- Closes the underside of a camera feed unit and carries its two pinch cylinders and their regulators. All sizes are from one corner of the base, in mm.
- Base: 106 × 273, corner radius 5. M3 threads at (6, 6), (100, 6), (6, 267), (100, 267), (5, 129), (101, 145).
- Cylinders stand on the inside, M4 threads at (22, 57), (42, 77) and (22, 167), (42, 187).
- Regulators, M3 threads at (39, 96), (39, 116), (39, 206), (39, 226).
- Four M4 cap screws, heads 7 across, hold the drive above at (73, 189), (98, 189), (80, 25), (96, 25). They must come out with the floor in place.
- Each cylinder pushes the floor outward with 68 N.
- The tank wall passes close below: stay within 8 mm of the base, with no heads proud.
- 12 a year, outdoors.

This floor doubles as an assembly plate: both pinch units are built on it on the bench and go in with it. It is one flat piece of 3 mm 6061-T6, laser cut, then countersunk from the outside.

Countersunk screws keep the face toward the wall smooth. The M4 countersinks are 2.2 mm deep and leave 0.8 mm of plate, which is why it is not thinner.

The cylinders try to push the floor off its base. Taken as a beam of 135 mm between screws, one cylinder gives 68 × 135 / 4 = 2.3 N·m. On the section through one of its screw holes that is about 16 MPa, low for this alloy.

Four plain 8.5 mm holes sit under the drive's screws. Their 7 mm heads pass through, so the drive can be taken off without opening the floor and disturbing the air lines.

The model, in CadQuery:

```python
"""Feed floor.

The corner that the brief measures from lies at X -172, Y -195. +Z points into the base; the face toward the tank wall is at Z 20.
"""

import cadquery as cq

CLEAR = {2.5: 2.7, 3: 3.4, 4: 4.5, 5: 5.5, 6: 6.6}
FOOT_SCREWS = [(x, y) for x in (20, 138) for y in (-8, 8)]
BASE_X = (-172, -66)
BASE_Y = (-195, 78)
BASE_Z = (23, 80)
FLOOR_T = 3
FLOOR_SCREWS = [(x, y) for x in (-166, -72) for y in (-189, 72)] + [(-167, -66), (-71, -50)]
TETHER_X = -140
ROLLER_Y = (-18, -128)
FEED_MOTOR = (-84, -32, 107)
MITRE_FEET = [(FEED_MOTOR[0] + x, -6) for x in (-15, 10)]
REGULATOR_Y = 39
REGULATOR_FEET = [(7, -10), (7, 10)]


def from_below(points):
    """Points (x, y) as seen on the face that looks toward -Z, where local y runs along -Y."""
    return [(x, -y) for x, y in points]


FEED_FEET = [(FEED_MOTOR[0] + y, FEED_MOTOR[1] - x) for x, y in FOOT_SCREWS[2:]]
CYLINDER_FEET = [(-10, -10), (10, 10)]  # two of a compact cylinder's four M4 holes, 20 apart
CYLINDER_SCREWS = [(TETHER_X + u, y + v) for y in ROLLER_Y for u, v in CYLINDER_FEET]
REGULATOR_SCREWS = [(TETHER_X + u, y + REGULATOR_Y + v) for y in ROLLER_Y for u, v in REGULATOR_FEET]

result = (
    cq.Workplane("XY", origin=(BASE_X[0], BASE_Y[0], BASE_Z[0] - FLOOR_T))
    .box(BASE_X[1] - BASE_X[0], BASE_Y[1] - BASE_Y[0], FLOOR_T, centered=False)
    .edges("|Z")
    .fillet(5)
    .faces("<Z")
    .workplane(origin=(0, 0, 0))
    .pushPoints(from_below(MITRE_FEET + FEED_FEET))
    .hole(8.5)  # the feed drive's screws come out through these
    .pushPoints(from_below(FLOOR_SCREWS + REGULATOR_SCREWS))
    .cskHole(CLEAR[3], 2.24 * 3, 90)
    .pushPoints(from_below(CYLINDER_SCREWS))
    .cskHole(CLEAR[4], 2.24 * 4, 90)
)
```
